The wrist of a robot arm rolls on a 20 mm spindle. Its bearings need a housing; 30 a year.

Count from the housing's front mouth, backward. Two 6004 bearings (20 × 42 × 12) lie at 4 to 16 and 22 to 34, with a spacer between their inner rings. At 42 the housing meets a motor plate of 70 diameter, which has a spigot 42.96 across and 2 long and four 5.5 holes on a 60 circle. On the spigot's face stand the heads of the motor's four M4 screws, 2.2 high and out to 21.3 from the axis. At the mouth sits a slip ring with a 41.9 spigot, 1.8 long. Its tab lies 25 from the axis and takes an M3 screw at 19.

The claw holds 15 kg, 232 ahead of the mouth. A snag there can reach 850 N; bearings may then be changed, but the housing must survive. The wrist comes off often, in the field. Rain.

Both bearing seats should share one axis, so I turn and bore them in one chucking from the mouth. The seat is 41.98, a light press. The rear ring stops on a 37 mm shoulder, and a circlip in a 44.5 groove behind the mouth holds the front one.

A snag of 850 N, with the bearings 18 apart, puts about 12 kN on the front seat: 24 MPa on 42 × 12 mm. Where the seats end, the 50 mm body carries 226 N m at 37 MPa. 6061-T6 is enough, and it keeps weight off the arm's end.

The 50 outside matches the slip ring's tab. Its M3 hole at 19 comes out between the bearings, so the screw can't touch a ring.

The flange is 70 across and 6 thick, with four 5.5 holes on the 60 circle, so four screws free the whole wrist. A 43 bore in its rear face centres on the motor plate's spigot. It is 5 deep, so the motor's screw heads stay 0.8 off its floor.

The model, in CadQuery:

```python
"""Roll housing."""

import cadquery as cq

BEARING_W = 12
ROLL_BEARINGS = (4, 22)
ROLL_L = 42
ROLL_HOUSING_D = 50
ROLL_FLANGE_D = 70
ROLL_FLANGE_T = 6
ROLL_PCD = 60
ROLL_GROOVE = (44.5, 2)
CAN_BORE = 43
CLEAR = {3: 3.4, 4: 4.5, 5: 5.5, 6: 6.6, 8: 9, 10: 11}
SEAT_6004 = 42 - 0.02  # N7

ROLL_SEAT = ROLL_BEARINGS[1] + BEARING_W
BEARING_GAP = ROLL_BEARINGS[1] - ROLL_BEARINGS[0] - BEARING_W
STATOR_SCREW_Z = ROLL_BEARINGS[1] - BEARING_GAP / 2


def make_roll_housing():
    r, seat, groove, clip, flange = ROLL_HOUSING_D / 2, SEAT_6004 / 2, ROLL_GROOVE[0] / 2, ROLL_BEARINGS[0], ROLL_L - ROLL_FLANGE_T
    housing = (
        cq.Workplane("XZ")
        .polyline([
            (seat + 0.5, 0),
            (r - 0.5, 0),
            (r, 0.5),
            (r, flange),
            (ROLL_FLANGE_D / 2, flange),
            (ROLL_FLANGE_D / 2, ROLL_L),
            (CAN_BORE / 2 + 0.5, ROLL_L),
            (CAN_BORE / 2, ROLL_L - 0.5),
            (CAN_BORE / 2, flange + 1),
            (18.5, flange + 1),
            (18.5, ROLL_SEAT),
            (seat, ROLL_SEAT),
            (seat, clip),
            (groove, clip),
            (groove, clip - ROLL_GROOVE[1]),
            (seat, clip - ROLL_GROOVE[1]),
            (seat, 0.5),
        ])
        .close()
        .revolve(360, (0, 0, 0), (0, 1, 0))  # two 6004 bearings
        .faces(">Z")
        .workplane(origin=(0, 0, 0))
        .polarArray(ROLL_PCD / 2, 45, 360, 4)
        .hole(CLEAR[5])
    )
    stator_screw = cq.Workplane("YZ", origin=(0, 0, STATOR_SCREW_Z)).circle(3 / 2).extrude(ROLL_FLANGE_D / 2)  # M3
    return housing.cut(stator_screw)


result = make_roll_housing()
```
